Sits just inside the open end of a bearing drum and carries small in-line sockets. In most drums it also stops a slip ring's still half from turning. Depths are from the drum's rim.

- Drum: 42 mm bore, with three notches at 120°, 3 mm wide, 1.65 mm deep, reaching 23.2 mm radius.
- Cap: its spigot comes 0.8 mm into the bore.
- Shaft: its turning end is 2.0 mm deep in the shallower drums.
- Slip ring stub on the axis: 4.5 mm across, with flats 3.7 mm apart. The slip ring has its own bearings and must not be forced sideways. Its flat leads come off the stub.
- Sockets up to 14 × 4.3 mm are bonded on top; other leads pass down beside the plate.
- Load: only slip ring drag and a plug's push.
- 400 needed yearly.

Between the cap's spigot and the turning shaft there is 1.2 mm. A flat 0.8 mm sheet fits, with 0.05 mm above it and 0.35 mm below. All its features lie in the outline, so it is laser cut from 5052-H32 and needs no bending or screws.

The body is a 28 mm disc, which holds the sockets and leaves a 7 mm wide ring of the bore free for leads. Three tabs, 2.8 mm wide, reach out to 23.1 mm radius into the notches. They stop the plate turning, and the cap keeps them down.

A 4 mm fork takes the stub's flats with 0.15 mm on each side: it stops rotation without loading the slip ring's bearings. The fork is open at one edge, so the plate slides over a stub whose leads are already attached.

The part in build123d (millimetres):

```python
"""Lead plate. Its underside is at z = 0, 1.65 mm below the drum's rim; z points out of the drum."""

from math import cos, radians, sin
from build123d import *

STUB_D = 4.5
STUB_FLATS = 3.7
PLATE_D, PLATE_T, FORK_PLAY, TAB_W, TAB_R, TAB_PLAY = 28, 0.8, 0.3, 3, 21.7, 0.2


def polar(radius, count, start=45):
    """Points at even steps on a circle."""
    return [(radius * cos(radians(start + 360 * k / count)), radius * sin(radians(start + 360 * k / count))) for k in range(count)]


TABS = polar(TAB_R, 3, 0)


def tabs(wide):
    """Three spokes with round ends."""
    with BuildSketch() as spokes:
        for x, y in TABS:
            SlotCenterPoint((x / 2, y / 2), (x, y), wide)
    return spokes.sketch


with BuildPart() as plate:
    with BuildSketch():
        add(tabs(TAB_W - TAB_PLAY))
        Circle(PLATE_D / 2)
        with Locations((0, -STUB_D / 2 - FORK_PLAY)):  # fork for the slip ring's stub, open for its leads
            Rectangle(STUB_FLATS + FORK_PLAY, PLATE_D, align=(Align.CENTER, Align.MIN), mode=Mode.SUBTRACT)
    extrude(amount=PLATE_T)

result = plate.part
```
